- Iron core for the stator of a 4 kW squirrel-cage motor: two poles, three phases, 50 Hz, 2,900 rpm.
- Rotor: 79.2 mm diameter, 90 mm of iron, level with this core. Air gap 0.4 mm.
- Winding: 24 slots, each with 47 wires of 1.3 mm, a 0.25 mm liner and a 1 mm wedge.
- Housing: steel shell bored to 159 mm, with a shoulder 1 mm high over the core's upper face. The core must stay put by its fit alone, against 33 N m at the start.
- About 3.9 litres of oil a minute (estimate) fall from above and must get past the core to the sump.
- Surroundings: helium and polyglycol oil, about 80 °C.
- Output: 300 motors a year.

An alternating field would heat solid iron with eddy currents, so the core is a stack of insulated 0.5 mm sheets. At 180 sheets a core and 300 cores a year, 54,000 are needed, which pays for a die that also interlocks them.

The slots widen from 6 to 10.5 mm, which keeps the teeth about 5 mm wide all along. Each slot has some 148 mm² for 62 mm² of copper. Mouths of 2.5 mm let the wire in.

In a two-pole motor half the flux of 12 teeth returns through the back. For equal flux density it needs 12 × 5.1 × 2/π / 2 = 19.5 mm, and it has 19.6 mm.

Six shallow channels in the back let the oil down, roughly 60 mm² each, so it moves at only 0.2 m/s. They narrow the back to 14.5 mm there, which I accept.

The outside is ground to 159.16 mm, and the heated shell shrinks on it.

CAD program (CadQuery, mm):

```python
"""Stator core."""

import cadquery as cq

SHRINK = 0.16
STACK_H = 90
STATOR_D = 159
STATOR_BORE = 80
SLOTS = 24
SLOT_R = (42, 60)
SLOT_W = (6, 10.5)
SLOT_CORNER = 1.25


def slot():
    """One stator slot along +x."""
    (r0, r1), (w0, w1) = SLOT_R, SLOT_W
    return (
        cq.Workplane("XY")
        .polyline([(r0, -w0 / 2), (r1, -w1 / 2), (r1, w1 / 2), (r0, w0 / 2)])
        .close()
        .extrude(STACK_H)
        .edges("|Z and >X")
        .fillet(SLOT_CORNER)
    )


stock = 0

core = (
    cq.Workplane("XY")
    .circle((STATOR_D + SHRINK + stock) / 2)
    .circle(STATOR_BORE / 2)
    .extrude(STACK_H)
    # slot mouths
    .polarArray(STATOR_BORE / 2 + 1, 0, 360, SLOTS)
    .rect(4, 2.5)
    .cutBlind(STACK_H)
    # oil runs down here
    .polarArray(STATOR_D / 2 + 6, 30, 360, 6)
    .circle(11)
    .cutBlind(STACK_H)
)

cutter = slot()
for i in range(SLOTS):
    core = core.cut(cutter.rotate((0, 0, 0), (0, 0, 1), i * 360 / SLOTS))

result = core
```
